A column stands over an opening in a robot's deck, with electronics below. Its foot plate is bolted to raised pads, which carry all the load. This part only keeps water out of the opening.

Take the middle of the opening's front edge as datum, with distances to the rear positive:
- Opening: 250 wide, from 0 to 214, corner radius 2.
- Foot plate: 270 wide, from -13.5 to 232, with 12 mm chamfers on the front corners and 4 mm radii on the rear ones.
- Gap between deck and plate once bolted: 2 mm.
- Tapped holes go through the plate above the seal, and are screwed shut with thread locker: four M5, 128.5 to each side of the middle at 32 and 162, and two M6, 60 to each side at -2.5.
- Water runs off the plate's edges all day; it must find no way inward.
- It must not hold the plate off its pads. One per robot, 40 a year.

Since the pads set the gap, the seal can be soft. Closed-cell EPDM sponge 3 mm thick is squeezed by a third to 2 mm, and the bolts still pull the plate down onto the pads.

It is a single closed frame, with no joints at the corners where water could creep in. Its outside follows the foot plate, chamfers included, so no rim of foam sticks out to catch the run-off. Its hole is 1 mm larger than the opening all round, which keeps foam from hanging over the edge. That leaves 9 mm of foam at the sides, 12.5 at the front and 17 at the rear, and about 8 at the chamfers. The seal is narrowest at the plate's four M5 holes: they reach out to 128.5 + 2.5 = 131 mm from the middle, and the plate ends at 135, so only 4 mm of foam seals outside them. That is enough for run-off, which comes without pressure. It is cut from sheet in one piece and glued to the deck before the column goes on.

The model, in CadQuery:

```python
"""Column gasket. Closed-cell sponge round the deck's opening, squeezed by a third when bolted; drawn at its free thickness.
y runs to the rear, and the opening's front edge is at y = -12; the deck's top is at z = 360."""

import cadquery as cq

DECK = 360
DECK_OPENING = (125, -12, 202)
COLUMN_FOAM = 3
HOOD_FRONT = -37
HOOD_BACK = 222
HOOD_T = 2
STRIP_T = 3
DUST_T = 1.5
BAR_T = 5
FOOT_HALF = 135
HOOD_INSIDE = HOOD_FRONT + HOOD_T
PLATE_FRONT = HOOD_INSIDE + STRIP_T + DUST_T + BAR_T


def deck_opening(grow):
    half, front, back = DECK_OPENING
    return (
        cq.Workplane("XY", origin=(0, (front + back) / 2, DECK))
        .rect(2 * (half + grow), back - front + 2 * grow)
        .extrude(COLUMN_FOAM)
        .edges("|Z")
        .fillet(2 + grow)
    )


def foot():
    back = HOOD_BACK - HOOD_T
    return (
        cq.Workplane("XY", origin=(0, (PLATE_FRONT + back) / 2, DECK))
        .rect(2 * FOOT_HALF, back - PLATE_FRONT)
        .extrude(COLUMN_FOAM)
        .faces("<Y")
        .edges("|Z")
        .chamfer(12)
        .faces(">Y")
        .edges("|Z")
        .fillet(4)
    )


gasket = foot().cut(deck_opening(1))

result = gasket
```
